The hollow neck of a robot's wrist holds a shaft with a mitre gear on its front end. This part carries that shaft's bearings, so that shaft and gear can be built on a bench and go in from the rear as one. Datum: a machined face inside the neck; forward is positive.

- The neck is bored 80 for 70 mm, then left as cast at 83.
- The face has six M4 threads on a 90 circle, in a recess 100 across; 10 mm behind the face is free.
- Two 6008 bearings (40 × 68 × 15) sit at 104 to 119 and 152 to 167. The gear's back, with its shim, is at 167.
- A 50 × 68 × 8 seal sits at 91 to 99, fitted from the rear.
- A 44.5 sleeve turns inside the rear end.
- The gear pushes sideways with 1.4 kN, 36 mm ahead of the front bearing's middle.
- 300 a year.

Both bearing seats must share one axis, or the gear's mesh wanders. Turned in one piece from C45, they do if both are finished in one clamping: from the front, a back-boring bar reaches the rear seat through the land.

The outside is 79.96 for the first 67 mm, which is the guided length in the machined bore. Ahead of that it drops to 79 and clears the cast wall by 2. A flange 98 across and 5 thick takes the six M4 screws and fits the recess.

Inside, the bearing seats are 67.99 for a light press. A land of 62 bore and 33 long parts the outer rings, and a spacer between the inner rings can be ground to that length. The rear seat is 30 long, so it holds the seal as well as its bearing. Behind it the bore opens to 70, which lets both pass freely and clears the sleeve.

The front bearing carries 1.4 × (48 + 36) / 48 = 2.5 kN. The wall around it is 5.5 thick.

The model, in build123d:

```python
"""Neck cartridge, along z, with forward as +z. The brief's datum face is at z = -229; z = 0 is the wrist's centre."""

import math
from typing import NamedTuple
from build123d import *

X, Y, Z = Vector(1, 0, 0), Vector(0, 1, 0), Vector(0, 0, 1)
ON_PLANE = (Align.CENTER, Align.CENTER, Align.MIN)


def polar(radius, angle):
    return radius * math.cos(math.radians(angle)), radius * math.sin(math.radians(angle))


def facing(way, x=0, y=0, z=0):
    """The plane through a point that looks along way."""
    return Plane((x, y, z), x_dir=Y if abs(way.X) > 0.5 else X, z_dir=way)


class Ring(NamedTuple):
    """A ring of screws: how many, on which circle, their thread, and the angle of the first."""
    count: int
    circle: float
    thread: int
    first: float = 0

    @property
    def points(self):
        return [polar(self.circle / 2, self.first + 360 * k / self.count) for k in range(self.count)]


class Holes(NamedTuple):
    """Holes that enter a plane against its normal: drill, depth, and the thread if they are tapped; a slot is longer by its stretch, along the plane's x."""
    plane: Plane
    points: list
    drill: float
    depth: float
    thread: float = 0
    pitch: float = 0
    thread_depth: float = 0
    reamed: bool = False
    stretch: float = 0


class Round(NamedTuple):
    """A turned shape along z: where it starts, then (diameter, up to z) outside and inside; land is the outside step that a seal's lip runs on, and the end that has its cone."""
    start: float
    outside: list
    inside: list = []
    land: tuple = ()


CLEARANCE = {3: 3.4, 4: 4.5, 5: 5.5, 6: 6.6, 8: 9, 10: 11, 12: 13.5, 16: 17.5, 20: 22, 24: 26}


def plain(plane, points, thread, depth):
    return Holes(plane, points, CLEARANCE[thread], depth)


EDGE = 0.5
SLIP = 0.04  # a spigot's play, taken off the spigot
SNUG = 0.01
SEAL_CONE, SEAL_DROP = 20, {20: 2, 48: 3.5, 50: 3.5, 68: 4}  # DIN 3760 lead-in: its angle, and how far under each land's diameter it starts
NECK_BORE = 80
NECK_CARTRIDGE = Round(-234, [(98, -229), (NECK_BORE - SLIP, -162), (79, -62)], [(70, -140), (68 - SNUG, -110), (62, -77), (68 - SNUG, -62)])
NECK_SCREWS = Ring(6, 90, 4)


def outline(points, plane=Plane.XY):
    """A sketch through points (x, y); a third number rounds that corner, or bevels it if negative."""
    with BuildSketch(plane) as sketch:
        Polygon(*[p[:2] for p in points], align=None)
        for x, y, radius in (p for p in points if len(p) > 2):
            (fillet if radius > 0 else chamfer)(sketch.vertices().sort_by_distance((x, y, 0))[0], abs(radius))
    return sketch.sketch


def spin(points, plane=Plane.XY, mode=Mode.ADD):
    """Revolves points (radius, height) about the plane's normal."""
    revolve(outline(points, Plane(plane.origin, plane.x_dir, -plane.y_dir)), Axis(plane.origin, plane.z_dir), mode=mode)


def drill(*groups):
    for holes in groups:
        if holes.stretch:
            with BuildSketch(holes.plane) as slots, Locations(*holes.points):
                SlotCenterToCenter(holes.stretch, holes.drill)
            extrude(slots.sketch, amount=-holes.depth, mode=Mode.SUBTRACT)
            continue
        with Locations(holes.plane), Locations(*holes.points):
            for diameter, depth in ((holes.drill, holes.depth), (holes.thread, holes.thread_depth)):
                if diameter:
                    with Locations((0, 0, -depth)):
                        Cylinder(diameter / 2, depth + 4, align=ON_PLANE, mode=Mode.SUBTRACT)


def contour(start, steps, outward=1, land=()):
    """Points (radius, z) along turned steps, each outer corner chamfered and a seal's land led in by its cone; outward is -1 in a bore."""
    points = []
    for k, (diameter, end) in enumerate(steps):
        r, low = diameter / 2, steps[k - 1][1] if k else start
        for other, z, way in ((k - 1, low, 1), (k + 1, end, -1)):
            proud = not 0 <= other < len(steps) or outward * (r - steps[other][0] / 2) > 0
            edge, angle = (SEAL_DROP[diameter] / 2, SEAL_CONE) if land == (k, -way) else (EDGE, 45)
            edge = edge if not 0 <= other < len(steps) else min(edge, abs(r - steps[other][0] / 2))
            points += [(r - outward * edge, z), (r, round(z + way * edge / math.tan(math.radians(angle)), 4))][::way] if proud else [(r, z)]
    return [p for p, before in zip(points, [None, *points]) if before is None or math.dist(p, before) > 1e-6]


def turned(shape, plane=Plane.XY):
    end = shape.outside[-1][1]
    bore = contour(shape.start, shape.inside, -1) if shape.inside else [(0, shape.start)]
    if not shape.inside or shape.inside[-1][1] < end:
        bore = [*bore[:-2], (shape.inside[-1][0] / 2, shape.inside[-1][1]), (0, shape.inside[-1][1])] if shape.inside else bore
        bore.append((0, end))
    spin(contour(shape.start, shape.outside, land=shape.land) + bore[::-1], plane)


def key_shape(key, diameter, middle, play=0):
    """The sketch of a key on the floor of its seat, on the +x side of a shaft along z."""
    with BuildSketch(Plane((diameter / 2 - key.height / 2, 0, middle), x_dir=Z, z_dir=X)) as sketch:
        SlotOverall(key.length + play, key.width + play)
    return sketch.sketch


def keyseat(key, diameter, middle):
    extrude(key_shape(key, diameter, middle), amount=key.height, dir=X, mode=Mode.SUBTRACT)


def grooved(groove):
    r = groove.diameter / 2
    mouth = r - 3 if groove.inside else r + 3
    spin([(r, groove.start), (mouth, groove.start), (mouth, groove.end), (r, groove.end)], mode=Mode.SUBTRACT)


NECK_HOLES = plain(facing(-Z, z=NECK_CARTRIDGE.start), NECK_SCREWS.points, 4, NECK_CARTRIDGE.outside[0][1] - NECK_CARTRIDGE.start)
shape = NECK_CARTRIDGE
holes = [NECK_HOLES]
keyseats = ()
grooves = ()

with BuildPart() as part:
    turned(shape)
    for groove in grooves:
        grooved(groove)
    for key in keyseats:
        keyseat(*key)
    drill(*holes)

result = part.part
```
